The litter drawer of a sweeping robot is kept under slight suction, about 0.005 bar, and its rear wall must close tightly along the top. The wall, 527 wide, shuts flat against a fixed steel plate. The plate's lower edge lies 18 below the wall's upper edge, so the two overlap by that much. Latched, they stand 7 apart, and 6 when the drawer is pushed hard against its stops. The part stays on the plate, meets dust and damp, and is squeezed afresh at every emptying. One per robot, 200 a year.

Sheet metal walls are never quite flat, so the seal must be soft enough for a light latch to close it. I use sponge 10 thick. The latched gap of 7 squeezes it by 30 %, which takes up unevenness, and pushing the drawer to its stops makes that 40 %, which does not crush it.

The strip is 12 wide, so it fits in the 18 overlap with 3 to spare above and below, and an error in gluing does not leave it hanging over an edge. Its 530 length covers the whole width of the wall. Since the drawer closes straight onto it, nothing rubs along it.

The shape is a plain bar with corners rounded by 3, die-cut from sheet.

The part in build123d (millimetres):

```python
"""Door seal."""

from build123d import *

def level(z):
    return Plane.XY.offset(z)


def outline(points):
    """A face through points (u, v); a third number rounds that corner, or chamfers it if negative."""
    face = Face(Wire.make_polygon([point[:2] for point in points]))
    for u, v, size in (point for point in points if len(point) > 2 and point[2]):
        corner = [face.vertices().sort_by_distance((u, v, 0))[0]]
        face = face.fillet_2d(size, corner) if size > 0 else face.chamfer_2d(-size, -size, corner)
    return face if face.normal_at().Z > 0 else -face


def window(u0, u1, v0, v1, radius=0):
    return outline([(u0, v0, radius), (u1, v0, radius), (u1, v1, radius), (u0, v1, radius)])


def block(x0, x1, y0, y1, z0, z1, radius=0, mode=Mode.ADD):
    extrude(level(z0) * window(x0, x1, y0, y1, radius), amount=z1 - z0, mode=mode)


FOAM = 10
HOPPER_X = 265
width = 12
length = 2 * HOPPER_X

with BuildPart() as pad:
    block(-width / 2, width / 2, -length / 2, length / 2, 0, FOAM, 3)

result = pad.part
```
